One-piece thumb for a cord-driven prosthetic hand. It faces the index and also supports a phone.

Datum: its pivot pin; x toward the tip, z to the thumb's back.

- Pivot: a 5 mm metal tongue on a 3 x 14 mm pin. A shoulder at x 1.5, up to z 8.6, stops it open; the tongue's underside stops it after 60°.
- Two torsion springs beside the tongue, 10.5 mm outside, 9.5 inside, 2.8 long, with 8 mm front legs.
- A 0.8 mm cord arrives from behind and below the pin, and ends on a steel peg, 5.7 x 8.1 mm, with a 1.5 x 6 mm keeper plate.
- The index pad meets it about 50 mm out, with 4 N.
- Fingers press a phone's 8 mm edge against it, with about 8 N; the edge must not slide along.
- A rubber cover, 1.3 mm thick and moulded 0.3 mm a side under its core, is pulled over the gripping faces and must stay on.
- A knock of 25 N at the pad pushes it open.
- Low mass matters. 200 a year.

The phone's edge needs a seat. The underside therefore swells to a ball 13.4 mm below the axis at x 11, then falls back to 7.6 mm at x 22. The edge rests in the crook beyond the ball. The thumb ends 56 mm from the pin, so the index pad lands near its tip.

From x 12 on, the nylon is 1 mm smaller all round, which leaves the stretched cover only about 0.25 mm proud. A ring 0.25 mm high grips the cover from inside.

The root holds the tongue's slot, the spring pockets and the peg's seat. The cord enters the ball at z -10 and rises at 32° to the peg. A 25 N knock puts 1.25 N m on the open stop, or 175 N on 14.5 mm²: 12 MPa.

Sintered PA12 allows a closed hollow of 11.5 x 9 mm, 22 mm long, which saves mass. A passage to the tongue's slot lets the loose powder out. The pin and peg holes are finished by reaming and drilling.

The model, in FreeCAD:

```python
"""Thumb."""

import math

import FreeCAD as App
import Part
from FreeCAD import Vector

THUMB_TRAVEL = 60
PLAY = 0.25  # a side, between printed faces that move
MATE = 0.15  # a side, where one printed piece sits in another
SLIP = 0.03
PIN_D = 3
CORD_D = 0.8
CORD_BORE = 1.5
BARB = 0.25
HEAD_R = 6.2
TONGUE_R = 5.1
TONGUE_W = 5
SHOULDER_X = 1.5
HEEL_R = 7.5
CORD_EYE = (10.5, -10, 32)
CLAMP_RUN = 8.5
CLAMP_SEAT = 5.9
CLAMP_TO = 2.6
WAIST_D = 4.6
WAIST_Z = (-3, 1.1)
KEEPER_T = 1.5
KEEPER_W = 6
KEEPER_TAIL = 6.5
COIL_R = 5
COIL_WIRE = 0.5
FRONT_LEG = 8
LEG_DROP = 30
POCKET_R, POCKET_Y, HUB_R, WINDOW_X, LEG_SLIT = 5.8, 5.9, 4.2, -2.5, 1
COVER_WALL = 1
THUMB_COVER_FROM, THUMB_BARB_X, THUMB_CORE = 12, (27, 28.5), (22, 44)
THUMB_DOME, THUMB_DROOP = 7, -0.5
THUMB_ROWS = [  # an edge that the fingers press against it seats in the crook beyond its ball
    (-9, -8.2, 8.2, -8, 8, 4.5),
    (1, -8.7, 8.7, -9.8, 8.7, 4.5),
    (11, -9, 9, -13.4, 8.3, 3.6),
    (14.5, -9, 9, -12.7, 8.1, 3.4),
    (22, -8.5, 8.5, -7.6, 8, 3.1),
    (32, -8.5, 8.5, -7.8, 8.3, 2.8),
    (42, -8.7, 8.7, -8.8, 7.4, 2.6),
    (49.4, -8.2, 8.2, -9, 5.6, 2.4),
]
ACROSS = Vector(0, 1, 0)
ALONG = Vector(1, 0, 0)
CORD_WAY = App.Placement(Vector(CORD_EYE[0], 0, CORD_EYE[1]), App.Rotation(ACROSS, -CORD_EYE[2]))
CLAMP = CORD_WAY.multVec(Vector(CLAMP_RUN, 0, (WAIST_D + CORD_D) / 2))


def polar(r, angle):
    return r * math.cos(math.radians(angle)), r * math.sin(math.radians(angle))


def block(x0, x1, y0, y1, z0, z1):
    return Part.makeBox(x1 - x0, y1 - y0, z1 - z0, Vector(x0, y0, z0))


def rod(d, y0, y1, x=0, z=0):
    """A cylinder across the digit."""
    return Part.makeCylinder(d / 2, y1 - y0, Vector(x, y0, z), ACROSS)


def prism(corners, half):
    """A polygon of (x, z) corners, extruded to both sides of the middle."""
    points = [Vector(x, -half, z) for x, z in corners]
    return Part.Face(Part.makePolygon(points + points[:1])).extrude(ACROSS * (2 * half))


def section_point(row, angle):
    x, y0, y1, z0, z1, n = row
    c, s = polar(1, angle)
    r = (abs(c) ** n + abs(s) ** n) ** (-1 / n)
    return Vector(x, (y0 + y1 + (y1 - y0) * r * c) / 2, (z0 + z1 + (z1 - z0) * r * s) / 2)


def section(row, points):
    spots = [section_point(row, 285 + 360 * k / points) for k in range(points)]
    curve = Part.BSplineCurve()
    curve.interpolate(Points=spots, PeriodicFlag=True, Parameters=[float(k) for k in range(points + 1)])
    return Part.Wire([curve.toShape()])


def evened(rows, count):
    """Rows at even steps, on curves that pass through the given ones and never overshoot them."""
    pairs = list(zip(rows, rows[1:]))
    steps = [math.hypot(b[0] - a[0], max(abs(b[i] - a[i]) for i in range(1, 5))) for a, b in pairs]
    rates = [[(v - u) / h for u, v in zip(a, b)] for (a, b), h in zip(pairs, steps)]
    slopes = [rates[0]]
    for before, after in zip(rates, rates[1:]):
        slopes.append([2 * p * q / (p + q) if p * q > 0 else 0 for p, q in zip(before, after)])
    slopes.append(rates[-1])
    out = []
    for i in range(count):
        run, k = i * sum(steps) / (count - 1), 0
        while k < len(steps) - 1 and run > steps[k]:
            run, k = run - steps[k], k + 1
        t, columns = run / steps[k], zip(rows[k], rows[k + 1], slopes[k], slopes[k + 1])
        ease, bow = t * t * (3 - 2 * t), run * (1 - t)
        out.append([a + (b - a) * ease + bow * ((1 - t) * p - t * q) for a, b, p, q in columns])
    return out


def body(rows, count=16, points=24):
    return Part.makeLoft([section(row, points) for row in evened(rows, count)], True, False, False, 8)


def inset(row, wall):
    return (row[0], row[1] + wall, row[2] - wall, row[3] + wall, row[4] - wall, *row[5:])


def domed(rows, wall, depth, droop=0):
    """The rows less a wall, closed by a dome beyond the last one."""
    rows = [inset(row, wall) for row in rows]
    x, y0, y1, z0, z1, n = rows[-1]
    for angle in (20, 40, 55, 70, 82):
        size, rise = polar(1, angle)
        y, z = (y0 + y1) / 2, (z0 + z1) / 2 + droop * rise
        wide, high = size * (y1 - y0) / 2, size * (z1 - z0) / 2
        rows.append((x + (depth - wall) * rise, y - wide, y + wide, z - high, z + high, n))
    return rows


def thumb_body(wall):
    return body(domed(THUMB_ROWS, wall, THUMB_DOME, THUMB_DROOP), 36)


def cover_core(shape, barb_x):
    """What a cover is stretched over, with the ring that keeps it on."""
    ring = shape(COVER_WALL - BARB).common(block(*barb_x, -12, 12, -12, 12))
    return shape(COVER_WALL).fuse(ring)


def knuckle_room(stock):
    """All that is left out of a digit's root: tongue slot, spring pockets, cord way, clamp seat."""
    width, roof = TONGUE_W + 2 * PLAY, COIL_R + COIL_WIRE / 2

    # the round heel
    heel = block(-24, SHOULDER_X, -12, 12, -12, 12)
    heel = heel.cut(rod(2 * (HEEL_R + SHOULDER_X + 0.1), -13, 13, SHOULDER_X, -0.6))
    room = []

    # spring pockets, open behind their hubs
    for y0, y1 in ((-POCKET_Y, -width / 2), (width / 2, POCKET_Y)):
        pocket = rod(2 * POCKET_R, y0, y1).fuse(block(WINDOW_X - 12, WINDOW_X, y0, y1, -12, 12))
        room.append(pocket.cut(rod(2 * HUB_R, y0 - 1, y1 + 1)))

    # the front legs bear on this slit's roof
    slit = block(0, FRONT_LEG + 0.5, -POCKET_Y, POCKET_Y, roof - LEG_SLIT, roof)
    room.append(slit.rotated(Vector(0, 0, 0), ACROSS, LEG_DROP))

    # the slit's floor runs out level with the pin, in a square edge
    throat = (roof - LEG_SLIT) / math.sin(math.radians(LEG_DROP))
    room.append(prism([(COIL_R, 0), (throat, 0), (COIL_R, COIL_R / 2)], POCKET_Y))

    # the tongue's slot, with both stop faces
    room.append(rod(2 * (TONGUE_R + 0.4), -width / 2, width / 2))
    c, s = polar(1, THUMB_TRAVEL - 90)
    shut = [(x * c - z * s, x * s + z * c) for x, z in ((HEAD_R, -14), (HEAD_R, 0.8), (4, 3.7))]
    straight = [(SHOULDER_X + 1, 4.8), (SHOULDER_X, 5.7), (SHOULDER_X, 12)]
    room.append(prism([(-12, -14), *shut, *straight, (-12, 12)], width / 2))

    eye = CORD_WAY.Base
    room.append(block(0, eye.x, -1, 1, -15, eye.z + 1.2))
    start = CORD_WAY.multVec(Vector(-1, 0, 0))
    room.append(Part.makeCylinder(CORD_BORE / 2, CLAMP_RUN + 1, start, CORD_WAY.Rotation.multVec(ALONG)))

    # the peg's seat; its window and its keeper's slit open to the palm
    x, z = CLAMP.x, CLAMP.z
    room.append(rod(CLAMP_SEAT - stock, -12, 12, x, z))
    half = KEEPER_W / 2 + MATE
    room.append(block(x - half - 1, x + WAIST_D / 2 + CORD_D + PLAY, *WAIST_Z, z - 14, z + WAIST_D))
    keeper_y = CLAMP_TO - MATE, CLAMP_TO + KEEPER_T + MATE
    room.append(block(x - half, x + half, *keeper_y, z - 14, z + KEEPER_TAIL + PLAY))

    room.append(rod(PIN_D + SLIP - stock, -12, 12))
    return heel.multiFuse(room).removeSplitter()


def slot(length, height, x0, x1):
    """A slot with round ends, its length across the digit, from x0 to x1."""
    r = height / 2
    y = length / 2 - r
    a, b = Vector(x0, -y, -r), Vector(x0, y, -r)
    c, d = Vector(x0, y, r), Vector(x0, -y, r)
    outline = [
        Part.LineSegment(a, b),
        Part.Arc(b, Vector(x0, y + r, 0), c),
        Part.LineSegment(c, d),
        Part.Arc(d, Vector(x0, -y - r, 0), a),
    ]
    return Part.Face(Part.Wire([e.toShape() for e in outline])).extrude(ALONG * (x1 - x0))


stock = 0

start, end = THUMB_CORE
thumb = thumb_body(0).common(block(-20, THUMB_COVER_FROM, -20, 20, -20, 20))
thumb = thumb.fuse(cover_core(thumb_body, THUMB_BARB_X)).removeSplitter()
thumb = thumb.cut(knuckle_room(stock))
# cored out, and open to the tongue's slot
thumb = thumb.cut(slot(11.5, 9, start, end))
thumb = thumb.cut(block(0, start + 1, -TONGUE_W / 2, 1.7, 0, 4.4))

result = thumb.removeSplitter()
Part.show(result)
```
